Design the tongue that a quarter-turn latch swings behind a fixed strip, to hold a sheet metal cupboard door shut. Each machine has a left and a right door, so we need 20 a year, and I'd like one piece for both hands.

Datum is the latch's pivot, with the door shut.
- The spindle ends in an 8 mm square, 2.8 mm long, behind a 16 mm shoulder. An M5 button screw in its end clamps the tongue.
- The strip's near edge is 44.5 mm from the pivot. Its rear face lies 1 mm in front of the shoulder's plane.
- The post that carries the strip begins 64.5 mm from the pivot.

Somebody may tug at the shut door, which puts 40 N on the tongue's tip. The handle turns it through 90°.

A flat strip of 3 mm stainless 304, laser-cut and tumbled, does the job without a bend, because the shoulder already stands 1 mm behind the strip's rear face. Being the same on both faces, it serves the left and the right door.

It reaches 56.5 mm from the pivot. That puts 12 mm behind the strip and leaves 8 mm to the post.

The hole is 8.1 mm square, so the tongue slides on and turns with the spindle. At 3 mm it is 0.2 mm thicker than the square is long, so the screw clamps the tongue and doesn't bottom on the spindle.

The weakest section runs through the hole, where 18 - 8.1 = 9.9 mm of width is left. With 40 N at the tip, 52 mm away, it sees about 140 MPa, which 304 bears without staying bent.

The model, in build123d:

```python
"""Latch tongue."""

from build123d import *

UP = (0, 0, 1)
RIGHT = (1, 0, 0)
BACK = (0, 1, 0)
CUT = Mode.SUBTRACT
TUBE = 75
LATCH_X = 102
PLANES = {"X": (Plane.YZ, 1), "Y": (Plane.XZ, -1), "Z": (Plane.XY, 1)}  # places across X are (y, z), across Y (x, z)


def across(axis, at):
    plane, sign = PLANES[axis]
    return plane.offset(sign * at)


def outline(points, plane=Plane.XY):
    """A closed sketch through corners (u, v) or (u, v, radius)."""
    with BuildSketch(plane, mode=Mode.PRIVATE) as sketch:
        Polygon(*[p[:2] for p in points], align=None)
        for u, v, r in (p for p in points if len(p) == 3):
            fillet(sketch.vertices().sort_by_distance((u, v, 0))[0], r)
    return sketch.sketch


def rectangle(w, h, r=0, about=(0, 0)):
    return [(about[0] + i * w / 2, about[1] + j * h / 2, r)[: 3 if r else 2] for i, j in ((-1, -1), (1, -1), (1, 1), (-1, 1))]


def prism(points, a, b, axis="Z", mode=Mode.ADD):
    extrude(outline(points, across(axis, min(a, b))), abs(b - a), dir={"X": RIGHT, "Y": BACK, "Z": UP}[axis], mode=mode)


with BuildPart() as part:
    reach = LATCH_X - TUBE / 2 - 8
    prism([(-10, -9, 6), (reach, -9, 6), (reach, 9, 6), (-10, 9, 6)], 0, 3)
    prism(rectangle(8.1, 8.1), 0, 3, mode=CUT)

result = part.part
```
